- A diagonal tie between the post and the handle of a trailer dolly. 30,000 a year.
- Datum: the centre of its front hole, on the underside of a crossbar 35 mm wide; one M12 bolt.
- The handle's top face, 37 mm wide with rounded edges and flat over the middle 25 mm, lies 92.6 mm below the datum, measured square to that face. Two M10 bolts pass through it 183.3 and 223.3 mm behind the datum; their heads sit on this part.
- The crossbar's underside is tilted 26° to the handle's face, falling toward the rear.
- Pressing the handle down pulls this part with 3.9 kN; lifting it pushes lightly.
- No permanent set at 1.5 times the pull.
- Rain and mud.

A bent flat bar, 30 × 6 mm in S355, is enough for a pull between two flat faces. The middle runs down at 29°, only 3° steeper than the front tab, so the crossbar is loaded almost in its own plane.

The weak place is the heel, where the strip turns 29° to lie on the handle. There the pull lifts with 1.9 kN, 17 mm ahead of the first bolt head's edge: 32 N m over 180 mm³, or 180 MPa, and the pull itself adds 19. At 1.5 times this is about 300 MPa, under the 355 MPa yield. It still needs a proof test. The knee can't lie much further forward: 5 mm nearer the post, the lift would be 1.96 kN at 22 mm, which gives 240 MPa in bending and 19 from the pull, or about 390 MPa at 1.5 times, and misses the need for no permanent set by about 9%. A 5 mm strip would see 260 MPa in bending and 23 from the pull, or about 420 MPa at 1.5 times.

A progressive die pierces it, bends it with 14 mm inside radii and parts it. The holes are 13.5 mm and 11 mm.

The model, in CadQuery:

```python
"""Brace. The origin is the centre of the dolly's axle, with x rearward along the handle and z square to its top face; the brief's datum lies at x = 51.7, z = 106.1."""

import math

import cadquery as cq

SLOPE = 18  # of the handle, degrees
LEAN = 8  # of the post toward the handle, degrees
HOLE = {8: 9, 10: 11, 12: 13.5, 18: 20}  # clearance holes by thread (ISO 273)
AXLE_D = 27
CROSSBAR_T = 6
CROSSBAR_H = 124
CHANNEL_T = 3
BRACKET_TOP = AXLE_D / 2 + CHANNEL_T
CONNECTOR_TO = 297
CONNECTOR_TOP = BRACKET_TOP - CHANNEL_T
HANDLE_BOLTS = (235, 275, 515)
BRACE_W, BRACE_T, BRACE_BEND, BRACE_KNEE = 30, 6, 14, 210
BRACE_NOSE, BRACE_TAB = 17, 30  # before and behind its front hole


def offset_line(points, distance):
    """The line through points, moved to its left by distance, with sharp corners."""
    points = [cq.Vector(*p) for p in points]
    normals = [cq.Vector(a.y - b.y, b.x - a.x).normalized() for a, b in zip(points, points[1:])]
    normals = [normals[0], *normals, normals[-1]]
    return [p + (m + n) * (distance / (1 + m.dot(n))) for p, m, n in zip(points, normals, normals[1:])]


def corner(point):
    """Selects the edge across the strip at a point of its outline."""
    return cq.selectors.NearestToPointSelector((point.x, 0, point.y))


TILT = math.radians(SLOPE + LEAN)
EYE_H = CROSSBAR_H - CROSSBAR_T - BRACE_T / 2
BRACE_EYE = cq.Plane(
    origin=(EYE_H * math.sin(TILT), 0, EYE_H * math.cos(TILT)),
    xDir=(math.cos(TILT), 0, -math.sin(TILT)),
    normal=(math.sin(TILT), 0, math.cos(TILT)),
)
BRACE_LINE = [*[(p.x, p.z) for p in (BRACE_EYE.toWorldCoords((x, 0)) for x in (-BRACE_NOSE, BRACE_TAB))],
              (BRACE_KNEE, CONNECTOR_TOP + BRACE_T / 2), (CONNECTOR_TO, CONNECTOR_TOP + BRACE_T / 2)]

top = offset_line(BRACE_LINE, BRACE_T / 2)
bottom = offset_line(BRACE_LINE, -BRACE_T / 2)

# the strip bends down behind the tab and back up to level at the knee
brace = (
    cq.Workplane("XZ")
    .polyline(top + bottom[::-1])
    .close()
    .extrude(BRACE_W / 2, both=True)
    .edges("|Y")
    .edges(corner(bottom[1]) + corner(top[2]))
    .fillet(BRACE_BEND)
    .edges("|Y")
    .edges(corner(top[1]) + corner(bottom[2]))
    .fillet(BRACE_BEND + BRACE_T)
)

eye_hole = cq.Workplane(BRACE_EYE).circle(HOLE[12] / 2).extrude(BRACE_T, both=True)
bolt_holes = (
    cq.Workplane("XY", origin=(0, 0, CONNECTOR_TOP + BRACE_T / 2))
    .pushPoints([(x, 0) for x in HANDLE_BOLTS[:2]])
    .circle(HOLE[10] / 2)
    .extrude(BRACE_T, both=True)
)

result = brace.cut(eye_hole).cut(bolt_holes)
```
